Push keys for a mower's control deck come in pairs, and each pair needs one soft part between deck and circuit board. Take the deck's underside as zero. The deck is 3 mm thick, with two openings of 13.6 × 10.6 mm, 23 mm apart. A fence 4 mm deep, 41.6 × 16.6 mm inside, surrounds them below. The board's face lies 8.4 mm down and carries a push switch 5 mm high under the middle of each opening. Water from a hose must not pass the openings, and pressing one key must not work the other. Fingers may be wet or gloved. Two pairs go into each machine, so 40,000 a year.

One silicone mat does the work of keys, springs and seal. It fills the fence, which grips its edge.

A wall 1.5 mm thick stands on the board all round and holds the mat up. On top, a lip rises 1 mm above the deck's underside, so screwing the board to the deck squeezes it and water stops there. The skin between is 0.8 mm thick and bends when a key is pressed.

Each key is 13 × 10 mm, which leaves 0.3 mm all round in its opening, and stands 3 mm above the deck before the mat is squeezed. Under it a 4 mm plunger ends 1.2 mm above the switch, also before the squeeze. The squeeze takes 1 mm from 9.4 mm of wall and lip, so the skin, 8.4 mm up, sinks by about 8.4 / 9.4 = 0.9 mm. That leaves the plunger 0.3 mm clear of the switch and the key 2.1 mm above the deck, to be felt through a glove. With only 0.2 mm under the plunger before the squeeze, it would hold the switch down, and a key 2 mm high would be left with 1.1 mm. Whether the squeezed mat leaves the switch free is to be tested.

A cross wall in the middle also reaches the board. It carries the skin between the keys, so a push on one does not pull the other down. With the outer wall it makes a chamber under each key. Were the air shut in there, a chill of 30 °C would lower its pressure by a tenth and pull the key down with over 1 N. So each of the two chambers has a notch 2 mm wide and 1 mm high in the outer wall's foot, at the mat's end and on the dry side of the lip.

Silicone keeps its spring in sun and frost. The mould parts under the mat.

The part in FreeCAD (millimetres):

```python
"""Keypad. Two keys on one mat, about z = 0 at the deck's underside; its rim stands on the board and is squeezed against the deck."""

import math
import FreeCAD as App
import Part
from FreeCAD import Vector

WALL = 3.0
DRAFT = math.tan(math.radians(1))
DECK_TOP = 221
DIAL_X = -56
KEYS, KEY_SIZE, KEY_MAT = [(DIAL_X + dx, dy) for dx in (-11.5, 11.5) for dy in (-33, 33)], (13, 10), (42, 17, 4)
PANEL_TOP = 209.6
SWITCH_H = 5


def contour(length, width, radius, at, z, inset):
    """The wire of an oblong at height z, with every side moved inward and its corners rounded."""
    x, y = length / 2 - inset, width / 2 - inset
    corners = [(1, -1), (1, 1), (-1, 1), (-1, -1)]
    if not radius:
        points = [Vector(at[0] + i * x, at[1] + j * y, z) for i, j in corners]
        return Part.makePolygon(points + points[:1])
    r = radius - inset
    arcs, edges = [], []
    for i, j in corners:
        c = Vector(at[0] + i * (x - r), at[1] + j * (y - r), z)
        start, end = c + Vector(i * r, 0, 0), c + Vector(0, j * r, 0)
        if i * j < 0:
            start, end = end, start
        middle = c + Vector(i, j, 0) * (r / math.sqrt(2))
        arcs.append((start, middle, end))
    for k, (start, middle, end) in enumerate(arcs):
        edges.append(Part.LineSegment(arcs[k - 1][2], start).toShape())
        edges.append(Part.Arc(start, middle, end).toShape())
    return Part.Wire(edges)


def stack(length, width, radius, *levels, at=(0, 0)):
    """The drafted solid through an oblong's sections at each (height, inset)."""
    return Part.makeLoft([contour(length, width, radius, at, z, inset) for z, inset in levels], True, True)


def peg(at, tip, root, d):
    """A round boss, d across at its tip, that widens toward its root above."""
    return Part.makeCone(d / 2, d / 2 + (root - tip) * DRAFT / 2, root - tip, Vector(at[0], at[1], tip))


keys, foot = [(x - DIAL_X, 0) for x, y in KEYS if y > 0], PANEL_TOP - DECK_TOP + WALL

pad = stack(*KEY_MAT, (foot, 0.1), (-0.8, 0), (1, 0.1))
pad = pad.cut(stack(*KEY_MAT, (foot, 1.5), (-0.8, 1.7)))
pad = pad.cut(stack(*KEY_MAT, (0, 1.7), (1, 1.3)))

# keys and plungers sink 0.9 in the squeeze
caps = [stack(*KEY_SIZE, 3.5, (0, 0), (WALL + 2.2, 0.15), (WALL + 3, 1.2), at=p) for p in keys]
pad = pad.multiFuse(caps).removeSplitter()

# plungers and middle foot
plungers = [peg(p, foot + SWITCH_H + 1.2, -0.5, 4) for p in keys]
web = stack(2.4, 15, 0, (foot, (-0.5 - foot) * 0.55 * DRAFT), (-0.5, 0))
pad = pad.multiFuse(plungers + [web]).removeSplitter()

# air notches
for side in (1, -1):
    pad = pad.cut(stack(5, 2, 0, (foot - 1, -0.05), (foot + 1, 0.05), at=(side * KEY_MAT[0] / 2, 0)))

result = pad.removeSplitter()
Part.show(result)
```
